- Job: the side wall of a belt hoist away from its motor. It carries one end of the drum and joins the hoist's top to its floor.
- Datum: drum axis at the wall's inner face; x along the hoist, z up.
- Drum bearing 6002 (15 × 32 × 9): its shaft turns, its outer ring must slide with 0.4 end play. It stands 1 proud of the inner face.
- Top plate, 10 thick, x −165 to 103, its upper face at z 62: M5 threads in its edge at x −150, −35 and 90, z 57.
- Floor, under z −54: M5 screws come up at the same x, 5 outside the inner face.
- Two idler axles butt on the inner face at (−135, 20) and (68, 20), with M5 threads in their ends.
- Motor, held by the opposite wall: its axis is at (−82.5, 0), and its rear end, 52 across, stops 25 short of the inner face.
- Load: half of 1,270 N when a pod snags.
- 300 a year.

Everything here lies in one plane, so a flat plate does the job: 6061-T6, 268 × 116 × 10 mm, milled mostly from its inner face. The plate needs its 10 mm to hold the bearing and to take M5 threads in its lower edge, which are 14 mm deep.

The bearing's outer ring stands still under its load and may slide. Its seat is 32.01 mm, a slip fit, and 8.4 mm deep. The ring enters 8 mm, which leaves the 0.4 mm of end play. Behind it a lip of 1.6 mm with a 28 mm hole ends the travel.

Top plate and idler axles are held by M5 screws through plain 5.5 mm holes, so the wall can be put on over the finished drum. A further 50 mm hole lies on the drum's level at x −82.5, in line with the motor's rear end.

The model, in CadQuery:

```python
"""Hoist plain side."""

import cadquery as cq

CLEAR = {2.5: 2.9, 3: 3.4, 4: 4.5, 5: 5.5, 6: 6.6}
BEARING = {"626": (6, 19, 6), "F688": (8, 16, 5), "6001": (12, 28, 8), "6002": (15, 32, 9), "6004": (20, 42, 12), "6200": (10, 30, 9)}
JOURNAL_SLIP = 0.01
HOIST_TOP = 568
MODULE = 1.5
HOIST_T = 10
HOIST_X = (-165, 103)
HOIST_FLOOR_Z, HOIST_FLOOR_T, DRUM_Z = 446, 6, 506
HOIST_SCREW_X, HOIST_TAP_DEEP = (-150, -35, 90), 14
DRUM_FLOAT = 0.4  # the outer rings of the drum's bearings slide in their seats, with this end play
IDLER_Z = 526
BELTS = [(-135, 0), (68, -92), (68, 92)]  # idler x, belt y
DRUM_TEETH = 70
PINION_TEETH = 40
HOIST_MOTOR_X = -MODULE * (DRUM_TEETH + PINION_TEETH) / 2


def hoist_side():
    """The drum's axis is y; the inner face is y = 0."""
    _, outside, width = BEARING["6002"]
    bottom, top = HOIST_FLOOR_Z + HOIST_FLOOR_T - DRUM_Z, HOIST_TOP - DRUM_Z
    screws = [(x, top - HOIST_T / 2) for x in HOIST_SCREW_X]
    idlers = [(x, IDLER_Z - DRUM_Z) for x, _ in BELTS[:2]]
    return (
        cq.Workplane("XZ")
        .moveTo(HOIST_X[0], bottom)
        .rect(HOIST_X[1] - HOIST_X[0], top - bottom, centered=False)
        .extrude(HOIST_T)
        .pushPoints([(0, 0)])
        .circle((outside - 4) / 2)
        .cutBlind(HOIST_T)
        .pushPoints([(0, 0)])
        .circle((outside + JOURNAL_SLIP) / 2)
        .cutBlind(width - 1 + DRUM_FLOAT)
        .pushPoints(screws + idlers)
        .circle(CLEAR[5] / 2)
        .cutBlind(HOIST_T)
        .copyWorkplane(cq.Workplane("XY", origin=(0, -HOIST_T / 2, bottom)))
        .pushPoints([(x, 0) for x in HOIST_SCREW_X])
        .circle(5 / 2)
        .cutBlind(HOIST_TAP_DEEP)
    )


motor_hole = cq.Workplane("XZ").center(HOIST_MOTOR_X, 0).circle(50 / 2).extrude(HOIST_T)

result = hoist_side().cut(motor_hole)
```
